A load port's door finds the pod's door with two pins, each in the middle of a vacuum cup. Design the pin; 800 a year.

Heights are from the holder's face, on which the pin and cup stand. The door's face is at 7 mm. By SEMI E62 the pin is 9 mm across and stands 11 mm proud of the door's face, with a rounded tip. The holder has an M6 thread on the axis, 9 mm deep, and vacuum at -0.7 bar arrives at its bottom. It must reach the space in front of the cup's hub, below the door's face.

The silicone hub is 2 mm thick with an 8.7 mm bore, and flat out to 18 mm diameter. The pin must hold it down tightly. Cups are changed from the front, with the door assembled.

The pod's door can hang 10 N sideways on the tip, and a badly placed pod can press 113 N on its end. The air is clean-room air.

One turned piece can locate, clamp the cup and carry the vacuum. A 9 mm shank runs from the holder's face to 18 mm, with a 3 mm radius at the tip. Below it, an M6 end screws into the holder, and a 4.6 mm relief lets the shoulder seat fully.

A 13 mm collar starts at 1.6 mm, so it squeezes the 2 mm hub by 0.4 mm. The hub's 8.7 mm bore stretches over the 9 mm shank.

A 2 mm bore rises from the threaded end to 6.5 mm and meets a 2 mm cross hole at 5.2 mm. That hole opens between the collar's top at 3.5 and the door's face at 7.

Flats on the shank would spoil the locating diameter, so a 3 mm hexagon socket is broached into the tip. Some 6 mm of solid metal separates it from the vacuum.

At the relief, 10 N x 19.5 mm on 9.2 mm³ gives 21 MPa, and the 113 N goes straight through the shoulder into the holder. 303 stainless carries both. It is passivated, with no coating to shed.

CAD program (build123d, mm):

```python
"""Registration pin. SEMI E62. Its shoulder seats on the holder, its collar squeezes the cup's hub, and its bore leads the vacuum in."""

from build123d import *

LEFT, RIGHT, FRONT, BACK, DOWN, UP = (Vector(v) for v in ((-1, 0, 0), (1, 0, 0), (0, -1, 0), (0, 1, 0), (0, 0, -1), (0, 0, 1)))
FROM_TOP = (Align.CENTER, Align.CENTER, Align.MAX)


def facing(point, normal, x_dir=None):
    """A place whose z axis points along the normal."""
    return Plane(origin=point, x_dir=x_dir, z_dir=normal).location


REGISTRATION_D, REGISTRATION_PROUD, REGISTRATION_SOCKET = 9, 11, (3, 3.5)
DOOR_FLOOR = 31
CUP_SEAT = 24
CUP_SQUEEZED = 1.6
CUP_THREAD = 7.5
CUP_RELIEF = (4.6, 1.5)


def rounds(*steps, mode=Mode.ADD):
    """Cylinders on the z axis: (diameter, from, to)."""
    for diameter, start, end in steps:
        with Locations((0, 0, (start + end) / 2)):
            Cylinder(diameter / 2, abs(end - start), mode=mode)


def hexagon(flats, start, end, mode=Mode.ADD, turn=0):
    with BuildSketch(Plane.XY.offset(start)) as outline:
        RegularPolygon(flats / 2, 6, major_radius=False, rotation=turn)
    extrude(outline.sketch, amount=end - start, mode=mode)


def drill(places, diameter, depth):
    with Locations(*places):
        Cylinder(diameter / 2, depth, align=FROM_TOP, mode=Mode.SUBTRACT)


def blind_hole(places, diameter, depth):
    """It ends in the drill's point."""
    drill(places, diameter, depth)
    with Locations(*[place * Pos(0, 0, -depth) for place in places]):
        Cone(0, diameter / 2, 0.3 * diameter, align=FROM_TOP, mode=Mode.SUBTRACT)


tip, (neck, relief) = DOOR_FLOOR - CUP_SEAT + REGISTRATION_PROUD, CUP_RELIEF
with BuildPart() as pin:
    rounds((REGISTRATION_D, 0, tip))
    fillet(pin.edges().group_by(Axis.Z)[-1], 3)
    rounds((13, CUP_SQUEEZED, 3.5), (neck, -relief, 0), (6, -CUP_THREAD, -relief))
    chamfer(pin.edges().group_by(Axis.Z)[0], 0.6)
    rounds((2, -CUP_THREAD, 6.5), mode=Mode.SUBTRACT)
    drill([facing((REGISTRATION_D / 2, 0, 5.2), RIGHT)], 2, REGISTRATION_D)
    flats, deep = REGISTRATION_SOCKET  # a key takes it out from the front
    hexagon(flats, tip - deep, tip, Mode.SUBTRACT)
    blind_hole([Pos(0, 0, tip)], flats, deep + 1)

result = pin.part
```
